- Seats a robot arm's J4 reducer on the elbow casting and hides it.
- Datum: the J4 axis; z = 0 on the elbow's front face.
- Elbow: a 38 mm bore on the axis, 8 mm deep, and six tapped M3 holes on a 74 mm circle, two of them level with the axis.
- Reducer: 80 mm across, 26.5 long, back face at z = 3; six M3 screws run through it into the elbow. Its 17 mm input shaft passes back into the elbow, and goes in with a belt pulley on it, 30.5 mm across.
- A motor shaft, 8 mm across, pokes out to z = 1 at 33 mm above the axis, and shifts ±2 mm when its belt is tensioned.
- The forearm, 99 mm across, turns in front from z = 28.9.
- Peaks: about 100 Nm of tilt and 23 Nm of torque.
- 20 a year.

All the main faces are round and share one axis, so this is a turned part in 6061, finished in two chuckings and then drilled.

Its 3 mm floor is clamped between reducer and elbow by the reducer's own six screws. The tilt therefore passes through as pressure on flat faces, and the part needs no screws of its own. A 3 mm spigot, 0.04 mm under 38, centres it on the elbow. On the other side an 80 mm recess centres the reducer. A 33 mm bore lets the pulley through and leaves the input shaft free.

The rim is 100 mm across, to match the forearm, with a 4 mm wall. It ends at z = 28, which leaves 0.9 mm to the turning forearm.

The motor's shaft would hit the floor, so a 13 mm hole at 33 mm clears it. A 12 mm hole would leave 2 mm round the shaft, which is just the belt's adjustment, so at either end of it the turning shaft would touch the edge; 13 mm leaves 0.5 mm there. The elbow's own hole for the shaft is 12 mm and needs the same 13 mm, which is asked of the elbow's designer.

The part in CadQuery (millimetres):

```python
"""Collar. It carries and shrouds the J4 reducer; z = 0 lies on the elbow."""

import math
import cadquery as cq

CLEAR = {2: 2.4, 2.5: 2.9, 3: 3.4, 4: 4.5, 5: 5.5, 6: 6.6, 8: 9, 10: 11, 12: 13.5, 16: 17.5}
SLIP = 0.04  # comes off every spigot and journal that is pushed in by hand


def ring(count, circle_d, start=0):
    turns = [math.radians(start + k * 360 / count) for k in range(count)]
    return [(circle_d / 2 * math.cos(a), circle_d / 2 * math.sin(a)) for a in turns]


WIDE_17 = dict(d=80, length=26.5, bolts=ring(6, 74), m=3)  # J4's bearing takes 124 Nm of tilt, and J3's peak gives 96
COLLAR = dict(d=100, floor=3, spigot=38)
J4_SPAN = 33
J4_SHAFT_HOLE = 13  # the 8 mm shaft shifts 2 either way with its belt

floor = COLLAR["floor"]
r, spigot, seat, top = COLLAR["d"] / 2, (COLLAR["spigot"] - SLIP) / 2, WIDE_17["d"] / 2, floor + WIDE_17["length"] - 1.5
collar = (
    cq.Workplane("XZ")
    .polyline([(spigot - 2.5, -3), (spigot - 0.5, -3), (spigot, -2.5), (spigot, 0), (r, 0), (r, top - 0.5), (r - 0.5, top), (r - 4, top), (r - 4, floor + 3),
               (seat + 0.5, floor + 3), (seat, floor + 2.5), (seat, floor), (spigot - 2.5, floor)])
    .close()
    .revolve(360, (0, 0, 0), (0, 1, 0))
)
bolt_holes = cq.Workplane("XY").pushPoints(WIDE_17["bolts"]).circle(CLEAR[WIDE_17["m"]] / 2).extrude(floor)
shaft_hole = cq.Workplane("XY").center(0, J4_SPAN).circle(J4_SHAFT_HOLE / 2).extrude(floor)

result = collar.cut(bolt_holes).cut(shaft_hole)
```
